- One of two swinging blades on a quadcopter rotor that turns anticlockwise seen from above. Four per aircraft, 400,000 a year.
- Pivot: a shoulder screw, 2.2 mm across and 1.7 long under its head, 4.8 mm from the rotor axis. The blade must swing freely on it, and spin throws it out.
- A shaft stub of 2.2 mm stands on the rotor axis.
- The pair must lift 0.75 N at 12,000 rpm, with at most 7 mN m from the motor.
- For stowing, the blade swings back along its arm, whose hinge lies 73 mm from the rotor axis under the body's shell.
- It will hit furniture and fingers.

Because it will strike things, the blade is PA6, which bends and recovers where a stiffer plastic would snap. It is injection moulded in a two-plate mould, gated at the root.

The root is a disc 5.4 mm across and 1.5 thick. That leaves 0.2 of end play on the shoulder and 1 mm to the shaft stub. The hole is 2.4 for the 2.2 shoulder.

At 12,000 rpm a blade of about 0.4 g, centred some 26 mm from the rotor axis, pulls with roughly 17 N. The section beside the hole is 3.0 x 1.5 = 4.5 mm², so it sees under 5 MPa.

The tip is 49 mm from the pivot, for a rotor of 108 mm; folded, it ends at least 19 mm short of the hinge. The chord is widest, nearly 12 mm, at about a third of the length and narrows to the tip. The pitch falls from about 16° there to 12° at the tip, where the air comes faster. Thickness runs from 1.2 to 0.7 mm. Lift and torque remain to be tested.

The part in CadQuery (millimetres):

```python
"""Blade CCW. Origin on the pivot's axis at the root's underside, +x toward the tip, +z up; the rotor axis is at x = -4.8."""

import cadquery as cq

FIT = 0.2
BLADE_ROOT_R, BLADE_ROOT, BLADE_PIN, BLADE_EDGE = 2.7, 1.5, 2.2, 0.55
BLADE = [(1.6, 1.8, 0.8, -1.8, 0.7, 1.2), (6, 3.1, 1.5, -4.0, 0.1, 1.2), (10, 3.8, 2.0, -5.9, -0.4, 1.1), (14, 4.2, 2.1, -6.9, -1.0, 1.05),
         (19, 4.4, 2.1, -6.7, -1.2, 1.0), (27, 4.3, 2.1, -5.7, -0.7, 0.95), (35, 4.0, 2.0, -4.6, -0.2, 0.9), (43, 3.6, 1.9, -3.2, 0.3, 0.8), (49, 3.2, 1.7, -2.0, 0.6, 0.7)]
BLADE_CAMBER, BLADE_SECTIONS = 0.05, 17  # a rotor is meant to hover at 8,600 rpm and to lift 0.75 N at 12,000


def evenly(rows, count):
    """Rows at even steps of their first number, on curves that never overshoot the given ones."""
    steps = [b[0] - a[0] for a, b in zip(rows, rows[1:])]
    rates = [[(v - u) / h for u, v in zip(a, b)] for a, b, h in zip(rows, rows[1:], steps)]
    slopes = [rates[0], *([2 * p * q / (p + q) if p * q > 0 else 0 for p, q in zip(a, b)] for a, b in zip(rates, rates[1:])), rates[-1]]
    out = []
    for i in range(count):
        s = rows[0][0] + i * sum(steps) / (count - 1)
        k = max(j for j in range(len(steps)) if j == 0 or rows[j][0] <= s)
        t, h = (s - rows[k][0]) / steps[k], steps[k]
        out.append([(1 + 2 * t) * (1 - t) ** 2 * a + t * (1 - t) ** 2 * h * p + t * t * (3 - 2 * t) * b + t * t * (t - 1) * h * q
                    for a, b, p, q in zip(rows[k], rows[k + 1], slopes[k], slopes[k + 1])])
    return out


def blade_section(row):
    x, lead_y, lead_z, trail_y, trail_z, thickness = row
    middle_y = (lead_y + trail_y) / 2
    middle_z = (lead_z + trail_z) / 2 + BLADE_CAMBER * (lead_y - trail_y) * min(1, x / 10)
    edge, half = max(BLADE_EDGE, 1.2 - 0.1 * x) / 2, thickness / 2
    return (
        cq.Workplane("YZ", origin=(x, 0, 0))
        .moveTo(lead_y, lead_z + edge)
        .threePointArc((middle_y, middle_z + half), (trail_y, trail_z + edge))
        .lineTo(trail_y, trail_z - edge)
        .threePointArc((middle_y, middle_z - half), (lead_y, lead_z - edge))
        .close()
        .val()
    )


def make_blade_ccw():
    blade = cq.Solid.makeLoft([blade_section(row) for row in evenly(BLADE, BLADE_SECTIONS)])
    return (
        cq.Workplane("XY")
        .circle(BLADE_ROOT_R)
        .circle((BLADE_PIN + FIT) / 2)
        .extrude(BLADE_ROOT)
        .union(cq.Workplane(obj=blade))
    )


result = make_blade_ccw()
```
